We need the skin for the vehicle's left end. It covers a flat steel frame and comes off for access to the sensors and junction box behind.

Datum: the centre line and the floor. The corner posts have flat legs behind the skin from ±695 mm, and their rounds begin at ±750 mm. The rim above has its underside at 429 mm, and the skin may hang down to 55 mm.

Behind it are M8 threads at ±265 mm and M12 threads at ±717 mm, all 412 mm up. The M12 ones double as crane points: a hoist ring replaces the screw and must pull on the frame. Two lamps with 22 mm stems go at ±606 mm, 383 mm up, fastened to the skin alone.

A rubber bumper on a steel bar lies across the outside, 79 mm up. Six M6 screws from inside the frame pull it on, at ±175, ±420 and ±670 mm. Its cable, in an 11 mm grommet hole, passes at -145 mm.

The frame behind takes every real load, so a flat sheet of 2 mm DC01 is enough, laser cut and powder coated. It measures 1,500 x 373 mm, from round to round and from 55 mm up to 1 mm below the rim.

Only the upper edge has screws of its own: two 9 mm holes for M8 and two of 13.5 mm for M12. The lower edge needs none, because the bumper's bar clamps the sheet against the frame along nearly its whole length. Its six screws pass through 7 mm holes.

A hoist ring at the M12 places presses the thin sheet flat on the post behind and pulls on a threaded block welded to that post. The sheet is squeezed in that joint, and powder there would creep and let the ring work loose. Both its faces and the post's outer face are therefore masked before coating, 50 mm across round each M12 hole, and the ring is tightened to its maker's torque.

The lamps get 22.3 mm holes, the standard size for their stems, and their nuts grip the 2 mm directly. One 11 mm hole lets the bumper's cable through.

The part in CadQuery (millimetres):

```python
"""Left end panel."""

import cadquery as cq

WIDTH = 1600
CORNER = 50
CLEARANCE = 55
RIM_TOP, RIM_T = 435, 6
RIM_Z = RIM_TOP - RIM_T
SKIN = 2
PANEL_TOP = RIM_Z - 1
SCREW_ZS = (85, 412)
CORNER_SCREW = 83
END_SCREW_Y = 265
LAMP_Y = 606
LAMP_Z = 383
BUTTON_HOLE = 22.3
BUMPER_Z = 79
BUMPER_LEAD_Y = -145
BUMPER_HOLE = 7
BUMPER_SCREW_YS = (-670, -420, -175, 175, 420, 670)
LEAD_HOLE = 11  # for a grommet
CLEAR = {3: 3.4, 4: 4.5, 5: 5.5, 6: 6.6, 8: 9, 10: 11, 12: 13.5, 16: 17.5, 20: 22}  # ISO 273 medium


def both(*points):
    """The points and their images in the y axis."""
    return [*points, *[(-x, y) for x, y in reversed(points)]]


END_SCREWS = [(y, SCREW_ZS[1]) for y in (-END_SCREW_Y, END_SCREW_Y)]
SLING_HOLES = [(side * (WIDTH / 2 - CORNER_SCREW), SCREW_ZS[1]) for side in (-1, 1)]
striker = []

panel = cq.Workplane("XY", origin=(0, CLEARANCE, 0)).box(
    WIDTH - 2 * CORNER, PANEL_TOP - CLEARANCE, SKIN, centered=(True, False, False)
)
for holes, d in (
    (END_SCREWS + striker, CLEAR[8]),
    (SLING_HOLES, CLEAR[12]),
    ([(y, BUMPER_Z) for y in BUMPER_SCREW_YS], BUMPER_HOLE),
    (both((LAMP_Y, LAMP_Z)), BUTTON_HOLE),
    ([(BUMPER_LEAD_Y, BUMPER_Z)], LEAD_HOLE),
):
    panel = panel.cut(cq.Workplane("XY").pushPoints(holes).circle(d / 2).extrude(SKIN))

result = panel
```
